Our panel gripper must hold small and drilled boards, so each suction cell has to close by itself when nothing covers it. Please design the moving element for one bar.

From the bar's centre there are 29 x 3 cells at 40 mm pitch. Each has a 3 mm suction hole in a flat ceiling, 5 mm along the bar (+x) from the cell's centre. A spacer holds your part 0.8 mm below that ceiling, and a plate clamps it from beneath; both have 28 x 16 mm round-ended windows at every cell, the long way along the bar. Their outline is 1,240 x 130 mm. M4 screws pass at x = ±100, ±300 and ±500, y = ±20. Vacuum is about 0.4 bar, and the air carries fine wood dust, so people must be able to take the part out and wipe it. Four bars a machine, 240 pieces a year.

Eighty-seven loose valves would be a nuisance to clean, so one sheet of 0.25 mm PET carries them all. It is cut flat from film, 1,240 × 130 mm, with thirteen 4.5 mm screw holes, and lies loose between the two plates.

In each window a 2 mm slit leaves a tongue of 24 × 12 mm, joined by a neck only 4 mm wide. The narrow neck lets a weak rush of air lift the tongue. It sits at the end away from the suction hole, 17 mm from it, so the tongue needs only a slight angle to rise 0.8 mm.

The slit opens about 128 mm². The tightest spot on the way to the hole is the 0.8 mm gap round its rim, π × 3 × 0.8 = 7.5 mm², barely more than the hole's own 7, so the foil slows the rush through an open cell somewhat. Under a covered cell hardly any air flows, and the vacuum gets through. Once shut, 0.4 bar over the 3 mm hole holds the tongue with about 0.3 N. PET is springy enough to drop back when the vacuum is let go.

With your twelve screws alone, the foil could be put back end for end after wiping. The holes then lie only 7 mm from the necks, or 8 instead of 18 mm from the necks' middles, so the tongues need (18 / 8)² = 5 times the pull and open cells may not shut. So the foil has a thirteenth hole at x = 540, y = 20, with no twin at the other end or side; a turned foil covers that screw's hole. I ask the designers of the neighbouring pieces for this one more M4 screw: a 4.5 mm hole in the spacer and in the plate, a thread in the ceiling, and room for its head in the foam below, all as at the other twelve. Without that screw the foil still fits, but nothing keeps it from being turned.

CAD program (CadQuery, mm):

```python
"""Reed foil. The rush of air through an uncovered cell draws its tongue up against the suction hole in the ceiling."""

import cadquery as cq

BAR_L = 1240
BAR_W = 130
BAR_R = 3
CAP_T = 25
GASKET_GAP = 1.5
BODY_L = BAR_L - 2 * (CAP_T + GASKET_GAP)
FOIL_T = 0.25
FOAM_SCREW_PITCH = 200
KEY_SCREW_X = 540
CELLS = (29, 3)
CELL_PITCH = 40
CELL = (28, 16)
REED_CUT = 2
CLEARANCE = {4: 4.5, 5: 5.5, 6: 6.6, 8: 9, 10: 11, 12: 13.5, 16: 17.5}


def row(length, pitch, margin=15):
    """As many evenly spaced places as fit on a length, about its middle."""
    count = int((length - 2 * margin) // pitch) + 1
    return [(k - (count - 1) / 2) * pitch for k in range(count)]


FOAM_SCREWS = [(x, side * CELL_PITCH / 2) for side in (-1, 1) for x in row(BODY_L, FOAM_SCREW_PITCH)]
FOAM_SCREWS += [(KEY_SCREW_X, CELL_PITCH / 2)]  # it has no twin, so a foil turned end for end covers this screw's hole

cut = (
    cq.Workplane("XY")
    .slot2D(*CELL)
    .slot2D(CELL[0] - 2 * REED_CUT, CELL[1] - 2 * REED_CUT)
    .extrude(FOIL_T)
    .cut(cq.Workplane("XY").center(-CELL[0] / 2, 0).rect(CELL[0], 2 * REED_CUT).extrude(FOIL_T))
)
cuts = cq.Workplane("XY").rarray(CELL_PITCH, CELL_PITCH, *CELLS).eachpoint(lambda loc: cut.val().moved(loc))

foil = (
    cq.Workplane("XY")
    .rect(BAR_L, BAR_W)
    .extrude(FOIL_T)
    .edges("|Z")
    .fillet(BAR_R)
    .pushPoints(FOAM_SCREWS)
    .circle(CLEARANCE[4] / 2)
    .cutThruAll()
    .cut(cuts)
)

result = foil
```
